A power receptacle has to stand above a servo motor's frame, and this part carries it. Datum: the frame's flat top, at the receptacle's axis.

The receptacle's flange is 44.5 mm square, with M3 screws on a 34.9 mm square that run down into the frame. Its 33 mm rear shell and solder cups reach 12 mm below the flange. Below it, four 3 mm phase and earth leads and two thin ones must bend; the phase and thin leads then go down a 25 × 9 mm window centred 18 mm to the rear. An earth lug sits beside the axis.

The frame's flat is 58 mm wide and ends 34 mm behind the axis. A bare pad in it, 42 × 24 mm and 0.3 mm deep, is there for earthing this part. A 1 mm gasket, to be squeezed to 0.8 mm, lies round the pad. The seat may be up to 45 mm high. Coolant outside, IP67. We build 6,000 motors a year.

This is a hollow box with draft on every side, so it is die cast in A380. The base is 48 × 52 mm, long enough to enclose the lead window, and the top is 45.5 mm square to carry the flange. Walls are 3 mm.

A height of 28.4 mm leaves at least 17 mm between the solder cups and the frame, where the leads bend and the earth lug lies. The top has a 34 mm opening for the 33 mm shell.

Four ribs inside run down past the rim as feet. They stand 1.1 mm proud: 0.8 mm for the squeezed gasket and 0.3 mm for the pad's depth. Metal therefore meets metal on the bare pad, which earths the box and stops the screws from crushing the gasket. The feet are trimmed to 40.4 mm across to fit the 42 mm pad.

Feet and both sealing faces are cast with 0.5 mm of stock and milled. The screws pass through 3.4 mm holes.

The model, in FreeCAD:

```python
"""Pedestal. z = 0 is the milled rim, which the feet hold 0.8 above the frame's flat."""

import math

import FreeCAD as App
import Part
from FreeCAD import Vector

STOCK = 0.5  # on die-cast faces that are machined
EARTH_PAD_DEPTH = 0.3
POWER_SHELL = (44.5, 34.9, 38.1, 33, 3.7)  # MS3102E24-10P, 1 1/2-18 UNEF
PEDESTAL_BASE = (48, 52)
PEDESTAL_TOP = 45.5
PEDESTAL_H = 28.4
PEDESTAL_WALL = 3
PEDESTAL_HOLE = 34
PEDESTAL_RIB = (6, 5.4)  # four inside; their feet stand on the earth pad, earth the pedestal and limit its gasket's squeeze
PEDESTAL_RIB_PITCH = (38.8, 16)
PEDESTAL_FEET = 40.4  # across them
GASKET_SET = 0.8  # as squeezed


def corners(wide, long):
    return [(sx * wide / 2, sy * long / 2) for sx, sy in ((1, 1), (-1, 1), (-1, -1), (1, -1))]


def rounded_rectangle(wide, long, radius, z):
    arcs = [
        Part.makeCircle(radius, Vector(x, y, z), Vector(0, 0, 1), 90 * i, 90 * i + 90)
        for i, (x, y) in enumerate(corners(wide - 2 * radius, long - 2 * radius))
    ]
    edges = []
    for i, arc in enumerate(arcs):
        following = arcs[(i + 1) % 4]
        edges += [arc, Part.makeLine(arc.Vertexes[-1].Point, following.Vertexes[0].Point)]
    return Part.Wire(edges)


POWER_SCREWS = corners(POWER_SHELL[1], POWER_SHELL[1])
FOOT_H = GASKET_SET + EARTH_PAD_DEPTH


def pedestal_casting():
    ceiling = PEDESTAL_H - PEDESTAL_WALL
    room = Part.makeLoft([
        rounded_rectangle(*[side - 2 * PEDESTAL_WALL for side in PEDESTAL_BASE], 1.5, -STOCK),
        rounded_rectangle(PEDESTAL_TOP - 2 * PEDESTAL_WALL, PEDESTAL_TOP - 2 * PEDESTAL_WALL, 1.5, ceiling),
    ], True, True)
    room = room.makeFillet(0.55, [e for e in room.Edges if e.CenterOfMass.z > ceiling - 0.01])

    casting = Part.makeLoft([
        rounded_rectangle(*PEDESTAL_BASE, 3, -STOCK),
        rounded_rectangle(PEDESTAL_TOP, PEDESTAL_TOP, 3, PEDESTAL_H + STOCK),
    ], True, True)
    casting = casting.cut(room)

    # ribs, which end in the feet
    rib_end = -FOOT_H - STOCK
    inset = (ceiling - rib_end) * math.tan(math.radians(2))
    rib = Part.makeLoft([
        rounded_rectangle(*[side - 2 * inset for side in PEDESTAL_RIB], 1.8 - inset, rib_end),
        rounded_rectangle(*PEDESTAL_RIB, 1.8, ceiling),
    ], True, True)
    ribs = [rib.translated(Vector(x, y, 0)) for x, y in corners(*PEDESTAL_RIB_PITCH)]
    casting = casting.multiFuse(ribs).removeSplitter()

    depth = PEDESTAL_WALL + STOCK
    radius = PEDESTAL_HOLE / 2 + 0.3
    hole = Part.makeCone(radius - depth * math.tan(math.radians(5)), radius, depth, Vector(0, 0, ceiling))
    return casting.cut(hole)


# the feet and both sealing lands are faced
faced = Part.makeBox(60, 60, PEDESTAL_H, Vector(-30, -30, 0)).fuse(
    Part.makeBox(PEDESTAL_FEET, PEDESTAL_FEET, FOOT_H, Vector(-PEDESTAL_FEET / 2, -PEDESTAL_FEET / 2, -FOOT_H))
)
pedestal = pedestal_casting().common(faced)
for x, y in POWER_SCREWS:
    pedestal = pedestal.cut(Part.makeCylinder(3.4 / 2, PEDESTAL_H + 10, Vector(x, y, -5)))

result = pedestal.removeSplitter()
Part.show(result)
```
